Fifty small workboats a year need something at the stern to pull them in by, to lift one end with 370 N, and to meet the quay before the fittings do. It joins the aft face of a 30 mm square aluminium crossbeam, which has 4.5 mm vent holes at mid-height, 290 mm to each side of the centreline. Measured aft from that face, a stop button reaches 74 mm and an aerial 78 mm, both above the beam; two spring locks stand 238 mm off the centreline and reach 38 mm aft, and need room for a hand, while a litter basket slides out astern with its top 29 mm below the beam's centre.

One U of round tube does all three jobs: it gives a grip anywhere across the stern and stands behind button and aerial. I use 20 × 2 mm tube of 6061, bent in the softer T4 temper and then aged, since the hardened alloy could crack in the bend. The bends have a radius of 45 mm.

The legs stand at ±290 mm, over the beam's vents. Welded on, the tube would otherwise be closed, and trap hot gas and water. Its centreline lies 110 mm aft of the beam, so its inner face clears the aerial by 22 mm and leaves 62 mm behind the locks. At the beam's mid-height its underside passes 19 mm above the basket.

Lifted at one leg each with 185 N, the roots see 20 N m, or 44 MPa in bending. With one hand in the middle, the cross tube sees at most 370 × 580 / 4 = 54 N m, or 116 MPa, far from the welds.

The model, in CadQuery:

```python
"""Stern handle."""

import cadquery as cq

GRAB_X, GRAB_REACH, GRAB_R = 290, 110, 45  # the stern handle, which also fends off for stop button and aerial
HANDLE_D = 20
HANDLE_WALL = 2

path = (
    cq.Workplane("XY")
    .moveTo(-GRAB_X, 0)
    .lineTo(-GRAB_X, GRAB_REACH - GRAB_R)
    .tangentArcPoint((-GRAB_X + GRAB_R, GRAB_REACH), relative=False)
    .lineTo(GRAB_X - GRAB_R, GRAB_REACH)
    .tangentArcPoint((GRAB_X, GRAB_REACH - GRAB_R), relative=False)
    .lineTo(GRAB_X, 0)
)

handle = (
    cq.Workplane("XZ", origin=(-GRAB_X, 0, 0))
    .circle(HANDLE_D / 2)
    .circle(HANDLE_D / 2 - HANDLE_WALL)
    .sweep(path)
)

result = handle
```
